The camera hood of an underwater crawler hinges on a fixed cross shaft between two upright plates. On each side something has to fill the space between the hood's bearing and the plate, and keep the hood central.

Positions are along the shaft from the robot's centreline:

- Shaft: 11.98 mm across, stationary.
- The bearing's flange, 19 mm across, ends at 47.7 mm and turns with the hood through 60 degrees.
- The plate's inner face is at 59 mm. The plate is aluminium 6061-T6.
- The hood needs a few tenths of side play.
- A cross bar passes 15 mm behind the shaft's axis.
- Steady load: the hood's weight, about 5 N, when the robot lies on its side.
- Salt water, silt, and fingers at the exposed edge.
- 120 a year.

With only 5 N to carry, corrosion and the rubbing face decide this piece. It is turned from 316 bar, which needs no coating that the flange could wear through, then parted, faced and passivated. Bare against the aluminium plate, though, it would make the plate corrode under the seat in salt water. The plate's designer is therefore asked for sealed anodising, 25 µm thick, with the shaft's hole still 12 mm across after it. At assembly the collar's end face is coated with insulating jointing compound where it meets the plate, and pressed home until a film of about 0.05 mm is left.

It is 11 mm long, from 48 to 59 mm, which leaves 0.3 mm of play to the flange, or about 0.24 mm with the anodising and the compound under the seat. The 12.1 mm bore slips over the shaft by hand, and 0.3 mm chamfers at both ends help it on.

The outside is 25 mm, 2.5 mm clear of the bar behind. The edge toward the hood is rounded by 2 mm, so nothing sharp is left in reach. The flat face inside that radius is still 21 mm across, and the whole 19 mm flange bears on it. The edge at the plate has only a 0.5 mm chamfer, which keeps a broad seat there.

The model, in build123d:

```python
"""Shaft collar."""

from math import dist
from build123d import *

EDGE = 0.5  # chamfer on the outside edge at the plate


def stepped(z, *steps, edge=EDGE, bore=False):
    """Corners (diameter, z) of a row of steps (diameter, length) from z on, with every outer edge chamfered."""
    way, corners = -1 if bore else 1, []
    for k, (d, length) in enumerate(steps):
        drop = [way * (d - steps[j][0]) / 2 if 0 <= j < len(steps) else 2 * edge for j in (k - 1, k + 1)]
        first, last = [min(edge, round(0.5 * v, 2)) if v > 0 else 0 for v in drop]
        corners += [(d - 2 * way * first, z), (d, z + first)] if first else [(d, z)]
        z += length
        corners += [(d, z - last), (d - 2 * way * last, z)] if last else [(d, z)]
    return corners


CHEEK_X = 59  # the anodised plate; insulating jointing compound goes between it and the collar
SHAFT_D = 12
COLLAR_D = 25
COLLAR_X = 48
BLEND = 2
COLLAR_OUTSIDE = [(COLLAR_D - 2 * BLEND, COLLAR_X), (COLLAR_D, COLLAR_X + BLEND, BLEND), (COLLAR_D, CHEEK_X - EDGE), (COLLAR_D - 2 * EDGE, CHEEK_X)]
COLLAR_INSIDE = stepped(COLLAR_X, (SHAFT_D + 0.1, CHEEK_X - COLLAR_X), edge=0.3, bore=True)


def section(outside, inside=()):
    """Half section of a turned piece from corners (diameter, z); a third number makes the way to that corner an arc of that radius, hollow if it is negative."""
    corners = list(outside) + list(reversed(inside))
    if not inside or inside[-1][1] < outside[-1][1] - 1e-6:
        corners.insert(len(outside), (0, outside[-1][1]))
    if not inside or inside[0][1] > outside[0][1] + 1e-6:
        corners.append((0, outside[0][1]))
    with BuildSketch(Plane.XZ, mode=Mode.PRIVATE) as half:
        with BuildLine():
            for a, b in zip(corners, corners[1:] + corners[:1]):
                ends = (a[0] / 2, a[1]), (b[0] / 2, b[1])
                if dist(*ends) > 1e-6:
                    RadiusArc(*ends, -b[2]) if len(b) > 2 else Line(*ends)
        make_face()
    return half.sketch


with BuildPart() as collar:
    revolve(section(COLLAR_OUTSIDE, COLLAR_INSIDE), Axis.Z)

result = collar.part
```
